First reduction of a tiny toy drive, 20 to 1 in one step.

- Motor shaft: ø0.8 mm, standing 5 mm out of the motor's face, with a knurled end ø0.88 mm over its crests.
- Mating wheel: acetal, 20 straight teeth, module 0.3, 20° pressure angle, 6.6 mm over its tips. Its shaft crosses the motor's at right angles, 4.8 mm away and 3.2 mm ahead of the motor's face.
- Speed: up to 14,000 rpm, in light grease.
- Motor torque: 0.09 N mm at most.
- A child may twist the output: up to 1 N mm then reaches the wheel, which must not turn the motor.
- Turning anticlockwise, seen from the shaft end, the motor must drive the toy forward; this needs a right-hand thread.
- The nearest fixed wall lies 2.35 mm from the shaft's axis.
- 400,000 a year.

Twenty to one on a 20-tooth wheel means a single start. The centre distance leaves a 3.6 mm pitch diameter, so the lead angle is atan(0.94 / 11.3) = 4.8°. That is shallow enough for friction to hold the wheel when someone twists it.

Acetal moulds well at this size, but the wheel is acetal too, and like on like wears faster than acetal on nylon. They slide at up to π × 3.6 mm × 14,000 / 60 s = 2.6 m/s, so the pair depends on its grease and on the small load, a few tenths of a newton. A tool split through the axis moulds the thread, and a pin forms the bore.

The wheel's tip circle cuts the worm's outer surface over 3.8 mm. A length of 4.5 mm covers that with about 0.35 mm to spare at each end.

The bore is 0.79 mm, so the shaft's knurl bites in. It has to hold only 1 N mm / 3 mm = 0.33 N of thrust, and the motor's torque, which is 0.09 N mm / 0.4 mm = 0.23 N at the shaft's surface. Just over 1 mm of wall remains between bore and thread root. The thread is thinned by 0.05 mm for running play.

The part in CadQuery (millimetres):

```python
"""Worm, its axis on z. z = 0 lies 3.2 mm ahead of the motor's face, and the bore's flared end, at -z, faces the motor."""

import math
import cadquery as cq

LEAD_IN = 0.3
MODULE, PRESSURE, SHIFT = 0.3, 20, 0.5
WORM_THINNING = 0.05
FORMS = {"worm wheel": (0, 1, 1.2), "pinion": (SHIFT, 0.8, 1.3), "wheel": (-SHIFT, 1.1, 1.2)}  # shift, addendum, dedendum, in modules; the worm shares its wheel's form, and the other two belong to later gears
WORM_PITCH_D, WORM_LONG, WORM_BORE = 3.6, 4.5, 0.79  # one start, right hand, lead angle 4.8 degrees; the shaft's knurl, 0.88 over its crests, bites into the bore


def make_worm():  # centred on z = 0, where a gap faces +x
    lead, r, slope = math.pi * MODULE, WORM_PITCH_D / 2, math.tan(math.radians(PRESSURE))
    _, addendum, dedendum = FORMS["worm wheel"]
    tip, root = r + addendum * MODULE, r - dedendum * MODULE
    gap = lambda radius: lead / 4 + WORM_THINNING / 2 + (radius - r) * slope
    turn = (
        cq.Workplane("XZ")
        .polyline([(root, -gap(root)), (tip + 0.05, -gap(tip + 0.05)), (tip + 0.05, gap(tip + 0.05)), (root, gap(root))])
        .close()
        .sweep(cq.Workplane(obj=cq.Wire.makeHelix(lead, lead, r)), isFrenet=True)
        .solids()
        .val()
    )
    worm = cq.Workplane(cq.Plane((0, 0, 0), (0, 1, 0), (0, 0, 1))).cylinder(WORM_LONG, tip)
    for k in range(-3, 3):
        worm = worm.cut(turn.moved(cq.Location((0, 0, k * lead))))

    bore, end = WORM_BORE / 2, WORM_LONG / 2
    core = (
        cq.Workplane("XZ")
        .polyline([(0, -end), (bore + LEAD_IN, -end), (bore, -end + LEAD_IN), (bore, end), (0, end)])
        .close()
        .revolve(360, (0, 0, 0), (0, 1, 0))
    )
    return worm.cut(core)


result = make_worm()
```
